Between a robot pedestal's steel column and the aluminium riser tube above it sits this connecting piece. Heights count from its underside, which rests on a 170 mm flange with four M10 threads on a 144 mm circle, at 45° to the pedestal's legs. The riser tube is 170 mm outside and bored to 152 mm for 22 mm; its lower rim must stand at 62 mm. Eight countersunk M5 x 16 screws come through the tube at 72 mm, 11° to each side of every leg, and their tips reach in to a radius of 69 mm. The M10 screws have 16 mm heads and must be tightened from above before the tube goes on. The tilting moment is at most 370 N m. The piece stays in view indoors; yearly need, 2,000.

The piece has to join two bolt patterns and still let a key reach the lower one. I turn it from thick 6061-T6 tube with a 100 mm bore, which saves boring out a solid bar.

A 180 mm flange, 14 mm thick, takes the M10 screws in 11 mm holes. Above it a neck of 120 mm leaves room for their heads: these start at a radius of 64 mm, 4 mm clear of the neck. At 370 N m the neck is stressed by 370,000 / 87,800 = 4 MPa.

The top is a plug of 151.9 mm, 20 mm high, above a shoulder at 62 mm. Four 18 mm holes pass screws and key down through it. They break out of the plug's side, so they are drilled while the plug is still solid there. The eight M5 threads are 9 mm deep. Rims are chamfered, as hands meet them.

The part in FreeCAD (millimetres):

```python
"""Riser foot."""

import math
import FreeCAD as App
import Part
from FreeCAD import Vector

BREAK, FINE_BREAK = 0.5, 0.3  # on cut edges that a hand meets
PITCH = {2.5: 0.45, 3: 0.5, 4: 0.7, 5: 0.8, 6: 1, 8: 1.25, 10: 1.5, 16: 2}
CLEAR = {2.5: 2.9, 3: 3.4, 4: 4.5, 5: 5.5, 6: 6.6, 8: 9, 10: 11}
BOLT_ANGLES = (45, 135, 225, 315)
LEG_ANGLES = (0, 90, 180, 270)
COLUMN_TOP = 512
RISER_FOOT_R, RISER_FLANGE, RISER_NECK_R, RISER_BOTTOM = 90, 14, 60, 574
RISER_R = 85
RISER_WALL = 9
RISER_PLUG = 20
RISER_BORE_R = 50
RISER_BOLT_R, RISER_ACCESS = 72, 18
RISER_SCREW_ANGLES = [a + b for a in LEG_ANGLES for b in (-11, 11)]


def polar(r, angle, z=0):
    return Vector(r * math.cos(math.radians(angle)), r * math.sin(math.radians(angle)), z)


def circle_of(r, angles, z=0):
    """Places on a bolt circle."""
    return [polar(r, a, z) for a in angles]


def radial(r, angle, z):
    """A place on a round wall, with z pointing outward."""
    turn = App.Rotation(Vector(0, 0, 1), angle) * App.Rotation(Vector(0, 1, 0), 90)
    return App.Placement(polar(r, angle, z), turn)


def section(*corners):
    """Half section for a revolve: corners are (r, z), or (r, z, chamfer)."""
    points = []
    for k, corner in enumerate(corners):
        here = Vector(corner[0], 0, corner[1])
        if len(corner) == 2:
            points.append(here)
        else:
            for other in (corners[k - 1], corners[(k + 1) % len(corners)]):
                along = Vector(other[0], 0, other[1]) - here
                along.normalize()
                points.append(here + along * corner[2])
    return Part.Face(Part.makePolygon(points + [points[0]]))


def revolved(face):
    return face.revolve(Vector(0, 0, 0), Vector(0, 0, 1), 360)


def drilled_depth(size, depth):
    return depth + 2 * PITCH[size]


def tapped(size, depth):
    """A blind tapped hole below z = 0, with its drilled run-out and point."""
    core, end = (size - PITCH[size]) / 2, -drilled_depth(size, depth)
    return revolved(section((0, 0), (size / 2, 0), (size / 2, -depth), (core, -depth), (core, end),
                            (0, end - core * math.tan(math.radians(20)))))


RISER_SHOULDER = RISER_BOTTOM - COLUMN_TOP
RISER_NECK = RISER_SHOULDER - 4
RISER_THREAD = 9


def make_riser_foot():
    plug = RISER_R - RISER_WALL - 0.05
    foot = revolved(section(
        (RISER_BORE_R, 0, 1), (RISER_FOOT_R, 0, 1), (RISER_FOOT_R, RISER_FLANGE, BREAK),
        (RISER_NECK_R, RISER_FLANGE), (RISER_NECK_R, RISER_NECK), (RISER_R, RISER_NECK, BREAK),
        (RISER_R, RISER_SHOULDER, FINE_BREAK), (plug, RISER_SHOULDER),
        (plug, RISER_SHOULDER + RISER_PLUG, 1), (RISER_BORE_R, RISER_SHOULDER + RISER_PLUG, 1)))
    # the seam of the plug wall falls in an access hole
    foot.rotate(Vector(0, 0, 0), Vector(0, 0, 1), BOLT_ANGLES[0])

    tools = [Part.makeCylinder(CLEAR[10] / 2, RISER_FLANGE + 2, p)
             for p in circle_of(RISER_BOLT_R, BOLT_ANGLES, -1)]
    # bolts and key pass these holes
    tools += [Part.makeCylinder(RISER_ACCESS / 2, RISER_PLUG + 5, p, Vector(0, 0, -1))
              for p in circle_of(RISER_BOLT_R, BOLT_ANGLES, RISER_SHOULDER + RISER_PLUG)]
    screw = tapped(5, RISER_THREAD)
    tools += [screw.transformed(radial(RISER_R - RISER_WALL, a, RISER_SHOULDER + RISER_PLUG / 2).toMatrix())
              for a in RISER_SCREW_ANGLES]
    return foot.cut(tools)


result = make_riser_foot()
Part.show(result)
```
